A light probe tells a gripper that a panel has arrived. Its vertical rod, 6 mm stainless, slides in two identical guides 71 mm apart; you're designing that guide, 80 a year.

It sits on the front of a steel plate 10 mm thick, reachable from behind. The rod's axis is 13 mm in front of the plate. It runs in a polymer bush, 6 x 8 x 12 mm, pressed into the guide.

Between the guides the rod carries a collar, 22 mm in diameter, and a 9 mm spring. The spring pushes up against the upper guide with 5 to 9 N, and the collar comes down on the lower guide as the probe's end stop. Both need a flat landing. Dry, indoors, moved a few hundred times a shift.

Forces of a few newtons make this a matter of position, not strength. A block sawn from aluminium flat bar is enough, with one reamed hole and two tapped ones.

It is 12 high, the bush's length, so the bush is held all the way. It is 26 deep, with the 8 bore in the middle, which puts the rod 13 off the plate and the collar 2 clear of it. At 28 wide, the top gives the 22 collar a full landing and the underside takes the spring, so one piece serves in both places.

Two M4 threads run through from the back, 9 either side of the rod. Screws from behind the plate leave the front free, and two of them stop the block turning. Between thread and bore there is 3 of metal, so pressing in the bush doesn't distort the threads.

CAD program (FreeCAD, mm):

```python
"""Probe guide, drawn lying on its back: z = 0 is the face against the plate, z runs forward from it, and y runs up along the rod."""

import FreeCAD as App
import Part
from FreeCAD import Vector

PROBE_BUSH_D = 8
PROBE_GUIDE = (28, 26, 12)
PROBE_SCREW_X = 9

width, depth, height = PROBE_GUIDE
guide = Part.makeBox(width, height, depth, Vector(-width / 2, -height / 2, 0))

bush_hole = Part.makeCylinder(
    PROBE_BUSH_D / 2, height + 2, Vector(0, -height / 2 - 1, depth / 2), Vector(0, 1, 0)
)
screw_holes = [
    Part.makeCylinder(4 / 2, depth + 2, Vector(x, 0, -1))
    for x in (-PROBE_SCREW_X, PROBE_SCREW_X)
]
guide = guide.cut([bush_hole] + screw_holes)

result = guide
Part.show(result)
```
